The front glass of an underwater lamp, a DIN 7080 sight glass 63 ± 0.5 mm across and 15 mm thick, must be held on its O-ring and protected from knocks, yet come off often for bulb changes on a wet deck. The glass rests on the end face of an anodised aluminium body, which has an outside thread M70 × 1.5, 14 mm long from that face; the light leaves through a 50 mm opening behind the glass. It comes from a 100 W halogen bulb, which the water cools; in air the lamp is only flashed. Sea pressure at 250 m pushes the glass onto its seat, so only the O-ring's squeeze has to be held. There is room for 95 mm across and 25 mm ahead of the seat. Four are needed a year.

A thread that is wet and often opened is the real problem: metal on anodised aluminium can gall or corrode there. Acetal does neither, and with the sea holding the glass down it is strong enough. It bears only some 90 °C for long, so the lamp must not be left burning in air.

The part is a screw ring, 85 mm across. Its front lip is 5 mm thick and narrows to 54 mm, so it overlaps the glass by 4.5 mm all round but leaves the 50 mm opening clear. The glass sits in a 63.8 mm recess. The largest glass is 63.5 mm, and from 20 to 0 °C the acetal shrinks by 0.14 mm, so 0.16 mm of play is left in the cold. A 63.4 mm recess would be 0.1 mm too tight for that glass at 20 °C, and 0.24 mm at 0 °C. No shoulder touches the body's end, so all the tightening goes into glass and O-ring.

The skirt gives 13 mm of thread. Two blind holes, 5 mm wide and 70 mm apart, take a face pin spanner when fingers slip. The front edge is chamfered 3 mm.

It is bored, threaded and parted from thick tube, then turned round to finish the front.

The part in CadQuery (millimetres):

```python
"""Lamp guard. The white screw ring that presses the glass on its O-ring. It is acetal, so that its wet thread neither galls nor corrodes."""

import cadquery as cq

LEAD_IN = 0.5
LAMP_D = 70
LAMP_RELIEF = 3
GLASS_D = 63
GLASS_T = 15
GLASS_PLAY = 0.8  # the glass may be 0.5 over size, and the acetal shrinks by 0.14 in the cold
GUARD_D, GUARD_SKIRT, GUARD_LIP, GUARD_BORE, GUARD_CORE, GUARD_STEP = 85, 13, 5, 54, 68.4, 5
SPANNER_PITCH, SPANNER_HOLE, SPANNER_DEEP = 70, 5, 5  # for a face pin spanner


def half_section(*corners):
    """Half the section of a round piece about z, from corners (diameter, z) or (diameter, z, chamfer)."""
    points = [cq.Vector(c[0] / 2, c[1]) for c in corners]
    outline = []
    for k, (corner, p) in enumerate(zip(corners, points)):
        if len(corner) == 3:
            outline += [p + (q - p).normalized() * corner[2] for q in (points[k - 1], points[(k + 1) % len(points)])]
        else:
            outline.append(p)
    return cq.Workplane("XZ").polyline(outline).close()


def blind(d, deep):
    """The cutter of a plain blind hole down from the origin, which ends in the drill's point."""
    return half_section((0, 0), (d, 0), (d, -deep), (0, -deep - 0.3 * d)).revolve().val()


top, relief, pane = GLASS_T + GUARD_LIP, LAMP_D + 0.5, GLASS_D + GLASS_PLAY
guard = half_section((LAMP_D, -GUARD_SKIRT), (GUARD_D, -GUARD_SKIRT, 1), (GUARD_D, top, 3), (GUARD_BORE, top, 2), (GUARD_BORE, GLASS_T),
                     (pane, GLASS_T), (pane, GUARD_STEP, LEAD_IN), (GUARD_CORE, GUARD_STEP), (GUARD_CORE, LAMP_RELIEF),
                     (relief, LAMP_RELIEF), (relief, 0), (LAMP_D, 0)).revolve()

drill = blind(SPANNER_HOLE, SPANNER_DEEP)
holes = (
    cq.Workplane("XY", origin=(0, 0, top))
    .pushPoints([(-SPANNER_PITCH / 2, 0), (SPANNER_PITCH / 2, 0)])
    .eachpoint(lambda loc: drill.moved(loc), useLocalCoordinates=True)
)

result = guard.cut(holes)
```
